All rail and drive electronics of a control box, about 5 kg, are to be wired on a bench and lowered in as one unit.

Datum: the box's centre, X forward.
- Six M4 posts carry the plate at (−80, ±156), (20, ±156), (135, 45), (120, −156).
- Seven drive-sized units: M4 at X 20 and −90, Y from −114 to 114 in steps of 38.
- Power supply: M4 at (−127, ±157), (−107, ±157).
- Rail: M4 at (77, 120), (77, −40).
- Circuit board: M3 spacers at X 32, 85, 138, Y −78 and −132.
- On the way down it passes fan studs that reach in to X −145 and 155, and gland ends at Y ±172.

Metal cases standing on it must be earthed through it. Once inside, nobody can reach below it. One per box, 30 a year.

Nobody can hold a nut under this plate, so every fixing has to stay in it. Pressed-in clinch nuts take the units, supply and rail in 5.4 mm holes, and pressed spacers take the board in 4.2 mm holes. The six post holes are plain, 4.5 mm.

I laser-cut it from 3 mm 5052 aluminium and leave it flat. The sheet is soft enough to press hardware into, and six posts spread over it support 5 kg easily. It is left bare, because anodising or paint would insulate the cases from earth.

The outline runs from X −143 to 145 and Y ±165. That covers every fixing, yet passes the rear fan's studs by 2 mm and the glands by 7 mm as it goes down. The corners are cut by 12 mm and rounded.

CAD program (FreeCAD, mm):

```python
"""Chassis plate."""

import FreeCAD as App
import Part
from FreeCAD import Vector

CLEAR = {2.5: 2.9, 3: 3.4, 4: 4.5, 5: 5.5, 6: 6.6, 8: 9}  # ISO 273 medium
SQUARE = ((1, 1), (-1, 1), (-1, -1), (1, -1))
CHASSIS_X = (-143, 145)
CHASSIS_HALF = 165
CHASSIS_CUT = 12
CHASSIS_T = 3
CHASSIS_POSTS = ((-80, 156), (-80, -156), (20, 156), (20, -156), (135, 45), (120, -156))
SUPPLY_X = -117
SUPPLY_SCREW = (10, 157)
DRIVE_X = -35
DRIVE_PITCH = 38
DRIVE_SCREW = 55
RAIL_PLACE = (77, 40)
RAIL_SCREW = 80
BOARD_PLACE = (85, -105)
BOARD_HOLES = (53, 27)


def corners(x, y=None):
    return [(a * x, b * (x if y is None else y)) for a, b in SQUARE]


CLINCH_HOLE, STANDOFF_HOLE = {3: 4.2, 4: 5.4}, {3: 4.2, 4: 7.1}
UNIT_PLACES = [(DRIVE_X, (k - 3) * DRIVE_PITCH) for k in range(7)]  # three drives, the controller, three drives
UNIT_SCREWS = [(x + side * DRIVE_SCREW, y) for x, y in UNIT_PLACES for side in (-1, 1)] + [(SUPPLY_X + x, y) for x, y in corners(*SUPPLY_SCREW)]
RAIL_SCREWS = [(RAIL_PLACE[0], RAIL_PLACE[1] + side * RAIL_SCREW) for side in (-1, 1)]
BOARD_SCREWS = [(k * BOARD_HOLES[0], side * BOARD_HOLES[1]) for k in (-1, 0, 1) for side in (-1, 1)]
BOARD_POSTS = [(BOARD_PLACE[0] + x, BOARD_PLACE[1] + y) for x, y in BOARD_SCREWS]


def upright_edges(shape):
    return [e for e in shape.Edges if abs(e.Length - CHASSIS_T) < 1e-4]


def make_chassis_plate():
    plate = Part.makeBox(CHASSIS_X[1] - CHASSIS_X[0], 2 * CHASSIS_HALF, CHASSIS_T, Vector(CHASSIS_X[0], -CHASSIS_HALF, 0))
    plate = plate.makeChamfer(CHASSIS_CUT, upright_edges(plate))
    plate = plate.makeFillet(5, upright_edges(plate))
    holes = []
    for places, d in ((CHASSIS_POSTS, CLEAR[4]), (RAIL_SCREWS + UNIT_SCREWS, CLINCH_HOLE[4]), (BOARD_POSTS, STANDOFF_HOLE[3])):
        for x, y in places:
            holes.append(Part.makeCylinder(d / 2, CHASSIS_T + 2, Vector(x, y, -1)))
    return plate.cut(holes)


result = make_chassis_plate()
Part.show(result)
```
